Please design the piece that keeps a robot arm's bearings in their housing and also limits the arm's swing. We need two, one for each shoulder, and the arms swing in mirror image.

Work from the shaft's axis, on the housing's outer face. The bearing's outer ring is 32 mm across, flush with that face, and 28.2 mm inside. A 23.6 mm hub turns within it. The housing has M3 inserts at x ±20, y ±20. The arm's flange turns 10 mm above the face.

A 6 mm steel pin (ISO 2338) moves with the arm at 20 mm radius, its tip 0.4 mm above the face. With the arm hanging, it stands straight above the shaft. From there the arm swings 100° forward and 20° back; the controller normally stops short of both ends. A 40 N tug at the hand, 230 mm out, is the worst load on the pin.

Both jobs lie in one plane, so a flat plate does them: 2 mm 5052-H32, laser-cut and tumbled. Turned over, the same plate serves the other shoulder.

The 29 mm central hole overlaps the outer ring by 1.5 mm all round and clears the turning hub by 2.7 mm. The plate is 52 mm square, with 3.4 mm holes on the housing's pattern.

An arc slot, 6.6 mm wide on the 20 mm radius, spans 122° between its end centres. That is the 120° travel plus 1° at each end, so the controller stops the arm before the metal does. The slot leaves 2.2 mm of metal to the central hole and 2.7 mm to the plate's edge.

A tug of 40 N × 230 mm puts 460 N on the pin. It enters the plate by 1.6 mm, but the standard pin's chamfer takes up 1.2 mm of that, so the bearing pressure is 460 / (6 × 0.4) = 192 MPa, right at the plate's yield of 193 MPa. That leaves no margin. Before the arm is fitted, 0.6 mm must be ground off the pin's tip, and the pin set so that its tip is again 0.4 mm above the face: 1 mm then bears, at 460 / (6 × 1) = 77 MPa. A longer chamfer would raise it, so the stop should be tested.

CAD program (build123d, mm):

```python
"""Shoulder retainer. Holds the outer rings; its slot stops the arm. Turned over, it serves the right side.

Drawn for the left side: z = 0 is the housing's face, x points forward and y down.
"""

from build123d import *

ADD = Mode.ADD
CUT = Mode.SUBTRACT
UP = (0, 0, 1)
SIDES = (1, -1)  # either side of the middle


def at(x, y, z, way=UP):
    """A place whose +z points the given way."""
    return Plane((x, y, z), z_dir=way).location


def four(x, y, z=0.0, way=UP, middle=(0, 0)):
    """The corners of a rectangle of half sizes x and y."""
    return [at(middle[0] + i * x, middle[1] + j * y, z, way) for i in SIDES for j in SIDES]


def raised(places, dz):
    return [place * Pos(0, 0, dz) for place in places]


STOP_SLOT = 6.6
M3_FREE = 3.4
ARM_TRAVEL = (-20, 100)
SHEET_T = 2
SHOULDER_BEARING, HOUSING_FACE, HOUSING_HALF = (20, 32), -16, 25  # 6804 bearings
RETAINER_HOLES = four(20, 20, HOUSING_FACE)
STOP_R = 20


def boss(places, d, z0, z1, mode=ADD):
    """A round boss at each place, between two heights along its z."""
    with Locations(*raised(places, (z0 + z1) / 2)):
        Cylinder(d / 2, abs(z1 - z0), mode=mode)


def bore(places, d, z0, z1):
    boss(places, d, z0, z1, CUT)


def flat(places):
    """The places, dropped onto a plate's underside."""
    return [Pos(p.position.X, p.position.Y) for p in places]


with BuildPart() as retainer:
    with BuildSketch():
        RectangleRounded(2 * HOUSING_HALF + 2, 2 * HOUSING_HALF + 2, 5)
        Circle(SHOULDER_BEARING[1] / 2 - 1.5, mode=CUT)
        SlotArc(Edge.make_circle(STOP_R, start_angle=269 - ARM_TRAVEL[1], end_angle=271 - ARM_TRAVEL[0]), STOP_SLOT, mode=CUT)
    extrude(amount=SHEET_T)
    bore(flat(RETAINER_HOLES), M3_FREE, 0, SHEET_T)

result = retainer.part
```
